The zoom camera of a patrol robot looks out of an aluminium housing, and this plate closes its front. The mouth is 86 mm wide and 102 high with 9 mm corners; positions are from its centre, outward meaning away from the robot. M3 threads lie at ±36.5 across and ±44.5 up, each in a socket 5.8 mm wide and 1.5 deep. Between plate and mouth goes 2 mm foam, squeezed to 1.4. The plate holds a 48 x 2.5 mm window 4 inward and 8 down, a 16 mm lamp 22 inward and 32 up, and an 8 mm light sensor 16 outward and 35 up, both with rims 2.5 mm thick, on barrels 11.6 and 3.6 mm wide. A wiper's 4 mm shaft comes through 29 outward and 34 down, and its blade sweeps the window; its motor has a sealed shaft and is glued to the plate's back. The lamp's 2 W of heat must reach the housing. Outdoors, 60 a year.

The lamp sits in this plate, and the foam round the edge blocks its heat. So the plate is aluminium and touches the housing by itself. Four pads, 5.6 mm across and 2.9 high, stand on the back round the screws. They enter the sockets, which places the plate, and they set the foam's squeeze at 1.4 mm. Together they offer 62 mm2, and 2 W over 2.9 mm of it costs under 1 K, plus the contact. Pads, sockets and the lamp's pocket stay bare when the rest is powder coated: a coat of 0.08 mm would hold back the heat, and on the pads' sides it would take 0.16 of their 0.2 mm play.

I mill it from 8 mm 6061 plate; it ends 4 mm thick, and 6.9 over the pads. Window, lamp and sensor lie in 2.5 mm pockets on 2 mm ledges, with room for silicone, which is heat-conducting at the lamp. That brings the glass flush with the front, so the blade meets no step. The screw heads are sunk 2 mm. The wiper's shaft gets a 5 mm hole, and the front edge is rounded to 2 mm.

The part in OpenSCAD (millimetres):

```openscad
// Left pod face, in its place on the robot: x points aft, z up and -y outward. The mouth's centre is at y = -115, z = 927; the plate is drawn at +y and mirrored.

$fn = 96;
eps = 0.01;

SIDES = [-1, 1];
CLEAR_3 = 3.4;  // M3 clearance hole, ISO 273
HEAD_GASKET_T = 1.4;
TILT_Z = 927;
POD_X = [102, 255];
POD_Y = [72, 158];
POD_H = 102;
POD_R = 9;
POD_FACE_T = 4;
POD_MID = (POD_Y[0] + POD_Y[1]) / 2;
// y, z, diameter
ZOOM_WINDOW = [111, 919, 48];
POD_LAMP = [93, 959, 16];
POD_SENSOR = [131, 962, 8];
WIPER_AT = [144, 893];
WIPER_SHAFT = 4;
FACE_SCREW_IN = 6.5;
FACE_PAD = 5.6;
FACE_SINK = [6.2, 2];  // diameter, depth
FACE_SPIGOT = [5.8, 1.5];
FACE_R = 2;
PORT_PLAY = 0.4;
PORT_DEPTH = 2.5;
PORT_LEDGE = 2;

function grid(dx, dy) = [for (s = SIDES, t = SIDES) [s * dx / 2, t * dy / 2]];

FACE_SCREWS = [
    for (p = grid(POD_Y[1] - POD_Y[0] - 2 * FACE_SCREW_IN, POD_H - 2 * FACE_SCREW_IN))
        [POD_MID, TILT_Z] + p
];  // y, z
WIPER_HOLE = WIPER_SHAFT + 1;
face_ports = [ZOOM_WINDOW, POD_LAMP, POD_SENSOR];
pad = HEAD_GASKET_T + FACE_SPIGOT[1];

// A hole from the front face, z = 0, into the plate.
module bore(p, d, depth) {
    translate([p[0], p[1], -eps])
        cylinder(d = d, h = depth + eps);
}

// One corner of the plate, its front edge rounded.
module corner() {
    rotate_extrude()
        polygon(concat(
            [[0, 0]],
            [for (i = [0 : 24])
                let (a = 270 + i * 90 / 24)
                [POD_R - FACE_R + FACE_R * cos(a), FACE_R + FACE_R * sin(a)]],
            [[POD_R, POD_FACE_T], [0, POD_FACE_T]]
        ));
}

module plate() {
    hull()
        for (p = grid(POD_Y[1] - POD_Y[0] - 2 * POD_R, POD_H - 2 * POD_R))
            translate([POD_MID + p[0], TILT_Z + p[1], 0])
                corner();
}

// The left one is aluminium: it is the lamp's heat sink, and its four pads enter the pod as pilots and pass the heat on.
// Drawn flat: x is the robot's y, y its z, and z runs aft from the front face.
module pod_face() {
    difference() {
        union() {
            plate();
            for (p = FACE_SCREWS)
                translate([p[0], p[1], POD_FACE_T - eps])
                    cylinder(d = FACE_PAD, h = pad + eps);  // these pads set the gasket's squeeze
        }
        bore(WIPER_AT, WIPER_HOLE, POD_FACE_T + eps);
        for (p = FACE_SCREWS) {
            bore(p, FACE_SINK[0], FACE_SINK[1]);
            bore(p, CLEAR_3, POD_FACE_T + pad + eps);
        }
        for (p = face_ports) {
            bore(p, p[2] + PORT_PLAY, PORT_DEPTH);
            bore(p, p[2] - 2 * PORT_LEDGE, POD_FACE_T + eps);
        }
    }
}

mirror([0, 1, 0])
    translate([POD_X[0], 0, 0])
        rotate([90, 0, 90])
            pod_face();
```
